- Turning outer race of a reducer's output bearing; it carries the arm. 5,000 a year.
- Datum: axis, and roller centres (z = 0).
- 48 rollers, 3 × 2.9 mm, on 62.5 mm, leaning 45° alternately. They and their spacers go in after the one-piece inner race (land 62 mm). Preload mustn't depend on the arm's bolts.
- Arm: twelve M3 bolts on 72 mm, at 15° and every 30°, from either end.
- Flexible gear below: flange seat at z = -4.1; pilot 77.985 to 77.995 mm, 1.3 mm high; twelve M2 screws on 73 mm, 5° either side of 30°, 90° and so on, entering 3.7 mm; a 2 mm dowel at 180° on 72 mm. Its diaphragm, inside radius 33, rises up to 0.5 mm.
- Seals: lip seal 64 mm outside, 2.5 mm high, from z = +3.5; O-ring 66 × 0.6 at the flange.
- Room: 90 mm across, up to z = +9.
- 69 N m torque, 30 N m tilt; indoors.

Preload must not depend on the arm's bolts, so the ring is one piece with a ground V-groove, and the rollers enter by a radial hole. A roller's diagonal is √(3² + 2.9²) = 4.2 mm, so 5 mm is enough. The hole lies at 0°, midway between two M3 threads. A plug will close it, and a reamed 2 mm hole along the axis takes the plug's pin. That hole goes through, so the pin can be driven out again.

The ring is forged from 100Cr6, turned, drilled and tapped, and its raceway is hardened and ground. The M3 holes are tapped through to serve both ends, with 1.0 mm of steel between thread and raceway relief.

A skirt 1.2 mm deep, bored 78 mm (+0.01/0), centres the flexible gear. Above the diaphragm, out to radius 32.5, a hollow leaves 0.8 mm for its movement. The outside stops at 80 mm, 2.5 mm beyond the M3 threads.

CAD program (CadQuery, mm):

```python
"""Outer ring. Here z = 0 is the underside of the flexible gear's flange, 8.8 mm below the brief's datum at the roller centres."""

import math
import cadquery as cq

body_d = 80
seam_z = 3.5
flange_top = 4.7
outer_top = 16
edge = 0.3
lead_in = 0.3
drill_point = 140
thread_pitch = {2: 0.4, 2.5: 0.45, 3: 0.5}
output_bolt = 3
output_circle = 72
output_angles = range(15, 360, 30)
output_sink_d = 3.9
pilot_d = 78
dowel_angle = 180
dowel_ring_depth = 4.5
flange_screw = 2
flange_screw_circle = 73
flange_pair_angle = 10
flange_screw_angles = [angle + side * flange_pair_angle / 2 for angle in range(30, 360, 60) for side in (-1, 1)]
flange_thread_depth = 4.5
flange_drill_depth = 6
outer_edge = 0.4
hollow_d = 65
hollow_depth = 0.8
roller_d = 3
roller_circle = 62.5
roller_z = 8.8
ring_gap = 0.5
inner_land_r = (roller_circle - ring_gap) / 2
outer_land_r = (roller_circle + ring_gap) / 2
vee_depth = roller_d / math.sqrt(2)
relief_width = 0.8
relief_past = 0.1
plug_d = 5
pin_d = 2
pin_press = 0.015
seal_d = 64
seal_bottom = 12.3
cord_groove_width = 0.8
cord_groove_depth = 0.45
flange_cord_d = 66
cord_lip_gap = 0.15


def bolt_circle(d, angles):
    return [(d / 2 * math.cos(math.radians(angle)), d / 2 * math.sin(math.radians(angle))) for angle in angles]


def tap_drill(d):
    return round(d - thread_pitch[d], 2)


def point_length(d):
    return d / 2 / math.tan(math.radians(drill_point / 2))


def revolved(points):
    return cq.Workplane("XZ").polyline(points).close().revolve(360, (0, 0), (0, 1))


def tapped_hole(d, thread_depth, drill_depth):
    """A blind tapped hole down from z = 0, with a lead-in and the drill's point."""
    core_r, mouth = tap_drill(d) / 2, thread_pitch[d] / 2
    return revolved([(0, 0), (0, -drill_depth - point_length(2 * core_r)), (core_r, -drill_depth), (core_r, -thread_depth),
                     (d / 2, -thread_depth), (d / 2, -mouth), (d / 2 + mouth, 0)]).val()


def blind_hole(d, depth):
    """A pin's hole down from z = 0, with a lead-in and the drill's point."""
    return revolved([(0, 0), (0, -depth - point_length(d)), (d / 2, -depth), (d / 2, -lead_in), (d / 2 + lead_in, 0)]).val()


def raceway(side):
    """A V-groove with a relief at its root, from the lower land to the upper; side is 1 in the outer ring and -1 in the inner."""
    land_r = outer_land_r if side > 0 else inner_land_r
    root_r = roller_circle / 2 + side * vee_depth
    half = [(land_r, abs(root_r - land_r)), (root_r - side * relief_width / 2, relief_width / 2), (root_r + side * relief_past, relief_width / 2)]
    return [(r, roller_z - z) for r, z in half] + [(r, roller_z + z) for r, z in half[::-1]]


r, seat_r, hollow_r, cord_r, pilot_r = body_d / 2, seal_d / 2, hollow_d / 2, flange_cord_d / 2, pilot_d / 2
hollow_top, lip, groove_top = flange_top + hollow_depth, flange_top + cord_lip_gap, flange_top + cord_groove_depth

top = cq.Workplane("XY", origin=(0, 0, outer_top))
under = cq.Workplane(cq.Plane(origin=(0, 0, flange_top), xDir=(1, 0, 0), normal=(0, 0, -1)))
side_face = cq.Workplane("YZ", origin=(r, 0, roller_z))

# From the top down, the bore has the seal's seat, the raceway and a hollow that clears the diaphragm;
# beside it are the O-ring's groove, the flange's seat and the skirt that takes its pilot
part = revolved([
    (r - edge, seam_z), (r, seam_z + edge), (r, outer_top - outer_edge), (r - outer_edge, outer_top),
    (seat_r + lead_in, outer_top), (seat_r, outer_top - lead_in), (seat_r, seal_bottom), (outer_land_r, seal_bottom),
    *raceway(1)[::-1], (outer_land_r, hollow_top), (hollow_r, hollow_top), (hollow_r, lip), (cord_r, lip), (cord_r, groove_top),
    (cord_r + cord_groove_width, groove_top), (cord_r + cord_groove_width, flange_top),
    (pilot_r, flange_top), (pilot_r, seam_z + lead_in), (pilot_r + lead_in, seam_z),
])
part = (
    part.copyWorkplane(top)
    .pushPoints(bolt_circle(output_circle, output_angles))
    .cskHole(output_bolt, output_sink_d, 90)
)
screw_hole = tapped_hole(flange_screw, flange_thread_depth, flange_drill_depth)
part = (
    part.copyWorkplane(under)
    .pushPoints(bolt_circle(flange_screw_circle, flange_screw_angles))
    .eachpoint(lambda loc: screw_hole.moved(loc), True, combine="cut")
)
# Loading hole for the rollers. The hole for its plug's pin goes through, so that the pin can be driven out after grinding
part = (
    part.copyWorkplane(side_face)
    .pushPoints([(0, 0)])
    .cskHole(plug_d, plug_d + 2 * lead_in, 90, depth=r)
)
part = (
    part.copyWorkplane(under)
    .pushPoints(bolt_circle(output_circle, [0]))
    .cskHole(pin_d - pin_press, pin_d + 2 * lead_in, 90, depth=outer_top)
)
dowel_hole = blind_hole(pin_d - pin_press, dowel_ring_depth)
part = (
    part.copyWorkplane(under)
    .pushPoints(bolt_circle(output_circle, [dowel_angle]))
    .eachpoint(lambda loc: dowel_hole.moved(loc), True, combine="cut")
)

result = part
```
